- Clamps a toothed belt to a block, so that the belt pulls a sliding carriage in a laboratory robot.
- Belt: 10 mm wide, 1.5 mm thick, pulling up to 42 N in either direction.
- The block stands on a mounting plate, the datum. Its clamping face is 40 mm along the belt and 25 mm high.
- The belt's centreline runs 12 mm from the datum.
- The block has two M3 threads, 3.5 and 20.5 mm from the datum, on one line across the belt.
- The belt must be releasable with a hand tool.
- Three per machine, 450 a year.

The belt passes between the two screws, so a flat strip across it is enough. It is laser-cut from 2 mm stainless steel 304 and tumbled to take the edges off.

With friction of 0.3 on both faces of the belt, 42 N needs a clamping force of 42 / (2 × 0.3) = 70 N, which two M3 screws give easily. Taken as a central load over the 17 mm between screws, it bends the 20 × 2 mm section to 70 × 17 / 4 / 13.3 = 22 MPa. That leaves room for tighter screws.

The plate is 20 mm long along the belt, four teeth at 5 mm pitch. It starts 0.3 mm above the mounting plate, so that it presses on the belt and does not catch on its neighbour, and ends at 24 mm, inside the block's edge. The holes are 3.4 mm. The screws pass 2 mm clear of the belt's edges.

The part in build123d (millimetres):

```python
"""Belt plate."""

from build123d import *

CLEAR = {3: 3.4, 4: 4.5, 5: 5.5, 6: 6.6}
RIGHT = (1, 0, 0)
FRONT = (0, -1, 0)
BACK = (0, 1, 0)
BELOW = (Align.CENTER, Align.CENTER, Align.MAX)
CUT = Mode.SUBTRACT


def grid(du, dv, at=(0, 0), nu=2, nv=2):
    return [(at[0] + du * (i - (nu - 1) / 2), at[1] + dv * (j - (nv - 1) / 2)) for i in range(nu if du else 1) for j in range(nv if dv else 1)]


def on(way, level, points=((0, 0),)):
    """Places on the face that looks along way; the points are the other two coordinates, in the order x, y, z."""
    k = [abs(v) for v in way].index(1)
    return [Location(Plane((*p[:k], level, *p[k:]), x_dir=BACK if k == 0 else RIGHT, z_dir=way)) for p in points]


BELT_PLATE_SCREWS = grid(0, 17, (0, 12))


def span(u0, u1, v0, v1, r=0, mode=Mode.ADD):
    """A rectangle between its edges."""
    with Locations(((u0 + u1) / 2, (v0 + v1) / 2)):
        RectangleRounded(abs(u1 - u0), abs(v1 - v0), r, mode=mode) if r else Rectangle(abs(u1 - u0), abs(v1 - v0), mode=mode)


def holes(spots, d, depth):
    with Locations(*spots):
        Cylinder(d / 2, depth, align=BELOW, mode=CUT)


with BuildPart() as p:
    with BuildSketch(Plane.XZ):
        span(-10, 10, 0.3, 24, 2)
    extrude(amount=-2)
    holes(on(FRONT, 0, BELT_PLATE_SCREWS), CLEAR[3], 2)

result = p.part
```
